- End piece of a robot arm: carries the tool, a small circuit board and a socket.
- Datum: the seam face to the last joint, whose 54.88 mm spigot enters 6 mm. That joint is slotted for eight M3 screws on a 65 mm circle, every 36° except at 0° and 180°, and for a 3 mm guide pin at 180°. Its grease way opens at 0°, 3.5 mm deep.
- Tool face 33.3 mm from the datum, to ISO 9409-1-50-4-M6, pin hole at 0°.
- M8 × 0.5 socket, radial at 0°, 13 mm from the datum.
- Board 52 mm across, held by two M2.5 screws at radius 22, at 90° and 270°. Leave 10 mm over it for wires and 2 mm under it for solder joints.
- Snap-in vent: 6 mm hole, 4.8 mm wall.
- Load: 5 kg, and 48 Nm at worst. IP54.

Two standard faces and a board have to fit in 33.3 mm, so the depths are shared out from both ends. The board lies on a floor 19 mm down, which leaves 11.4 mm between it and the joint's spigot. Under it a well 38 mm across and 3 mm deep clears the solder joints.

From the tool side, the 31.5 mm recess is 6.5 mm deep and leaves the 4.8 mm wall that the vent snaps into. The M6 threads are 9 mm deep, and their drill points stop 1.8 mm short of the board's floor, so no tool screw opens into the sealed room. At 48 Nm the most loaded M6 takes about 960 N.

The body is round, 75 mm across, and is turned from 6061 bar. The threads, pin holes, grease port and socket hole are then drilled from three sides, and the part is tumbled and anodised. A shallow groove runs round the outside.

CAD program (CadQuery, mm):

```python
"""Tool flange."""

import math
import cadquery as cq

TOOL_OFFSET = 82.3
GREASE_DEPTH = 3.5
SPOT_D = 6.2
SPOT_DEPTH = 0.4
GUIDE_D = 3
GUIDE_DEPTH = 6
PITCH = {2: 0.4, 2.5: 0.45, 3: 0.5, 4: 0.7, 5: 0.8, 6: 1.0, 8: 1.25}


def around(r, angles):
    return [(r * math.cos(math.radians(a)), r * math.sin(math.radians(a))) for a in angles]


BARREL_R, SEAM_R, PORT_Z = 38, 37.5, 49
SCREW, SEAM_STEP, SEAM_SCREW_L = 3, 36, 8
CIRCLE_R, SPIGOT_R = 32.5, 27.5
SEAM_ANGLES = [a for a in range(0, 360, SEAM_STEP) if a % 180]

TOOL_L = TOOL_OFFSET - PORT_Z
TOOL_BOSS_R, TOOL_BOSS_H, TOOL_RECESS_R, TOOL_RECESS_H, TOOL_CIRCLE_R = 31.5, 6.5, 15.75, 6.5, 25
TOOL_ANGLES, TOOL_THREAD_DEPTH, TOOL_PIN_D, TOOL_PIN_DEPTH = (45, 135, 225, 315), 9, 6, 6.5
TOOL_LINE = (8.5, 0.5, 0.25)
TOOL_FLOOR = 19
TOOL_WELL = (19, 22)
TOOL_SCREW_R = 22
TOOL_SOCKET_Z = 13
TOOL_SOCKET_SPOT = 10
VENT_D = 6


def turned(profile):
    """A profile of (r, z) points revolved about the z axis."""
    return cq.Workplane("XZ").polyline(profile).close().revolve(360, (0, 0, 0), (0, 1, 0))


def bore(*steps, point=False):
    """A hole from the origin toward -z in steps of (diameter, depth), with or without the drill's point."""
    profile, z = [(0, 0)], 0
    for d, depth in steps:
        profile += [(d / 2, z), (d / 2, -depth)]
        z = -depth
    return turned(profile + [(0, z - 0.3 * steps[-1][0] * point)])


def tap_drill_depth(d, depth):
    return depth + 2 * PITCH[d]


def tapped(d, depth):
    return bore((d, depth), (d - PITCH[d], tap_drill_depth(d, depth)), point=True)


def reamed(d, depth):
    return bore((d, depth), (d - 0.2, depth + 1), point=True)


def holes(hole, plane, points):
    """Copies of a hole at points on a plane, sunk against its normal."""
    return cq.Workplane(plane).pushPoints(points).eachpoint(lambda place: hole.val().moved(place), True)


def tool_flange_profile():
    (well_r, well), recess = TOOL_WELL, TOOL_RECESS_H - TOOL_L
    shoulder = TOOL_BOSS_H - TOOL_L
    return [
        (VENT_D / 2, recess), (TOOL_RECESS_R, recess),
        (TOOL_RECESS_R, -TOOL_L + 0.5), (TOOL_RECESS_R + 0.5, -TOOL_L),
        (TOOL_BOSS_R - 0.8, -TOOL_L), (TOOL_BOSS_R, -TOOL_L + 0.8),
        (TOOL_BOSS_R, shoulder),
        (SEAM_R - 1.5, shoulder), (SEAM_R, shoulder + 1.5),
        (SEAM_R, -0.2), (SEAM_R - 0.2, 0),
        (SPIGOT_R + 0.5, 0), (SPIGOT_R, -0.5),
        (SPIGOT_R, -TOOL_FLOOR), (well_r, -TOOL_FLOOR),
        (well_r, -well), (VENT_D / 2, -well),
    ]


TOOL_SCREW_ANGLES, TOOL_SCREW_THREAD = (90, 270), 5.5

level, width, depth = TOOL_LINE
line = (
    cq.Workplane("XY", origin=(0, 0, -level))
    .circle(BARREL_R)
    .circle(SEAM_R - depth)
    .extrude(width)
)

seam = cq.Plane.XY()
tool_face = cq.Plane(origin=(0, 0, -TOOL_L), xDir=(1, 0, 0), normal=(0, 0, -1))
floor = cq.Plane.XY(origin=(0, 0, -TOOL_FLOOR))
side_x = SEAM_R - SPOT_DEPTH + 2
grease_port = cq.Plane.YZ(origin=(side_x, 0, -GREASE_DEPTH))
tool_socket = cq.Plane.YZ(origin=(side_x, 0, -TOOL_SOCKET_Z))

result = (
    turned(tool_flange_profile())
    .cut(line)
    # The tapped half of a seam: screw circle, guide pin hole and grease port.
    .cut(holes(tapped(SCREW, SEAM_SCREW_L - 1), seam, around(CIRCLE_R, SEAM_ANGLES)))
    .cut(holes(reamed(GUIDE_D, GUIDE_DEPTH), seam, [(-CIRCLE_R, 0)]))
    .cut(holes(bore((SPOT_D, 2), (3, SEAM_R - SPIGOT_R + 3)), grease_port, [(0, 0)]))
    .cut(holes(tapped(6, TOOL_THREAD_DEPTH), tool_face, around(TOOL_CIRCLE_R, TOOL_ANGLES)))
    .cut(holes(reamed(TOOL_PIN_D, TOOL_PIN_DEPTH), tool_face, [(TOOL_CIRCLE_R, 0)]))
    .cut(holes(tapped(2.5, TOOL_SCREW_THREAD), floor, around(TOOL_SCREW_R, TOOL_SCREW_ANGLES)))
    .cut(holes(bore((TOOL_SOCKET_SPOT, 2), (8, 14)), tool_socket, [(0, 0)]))
)
```
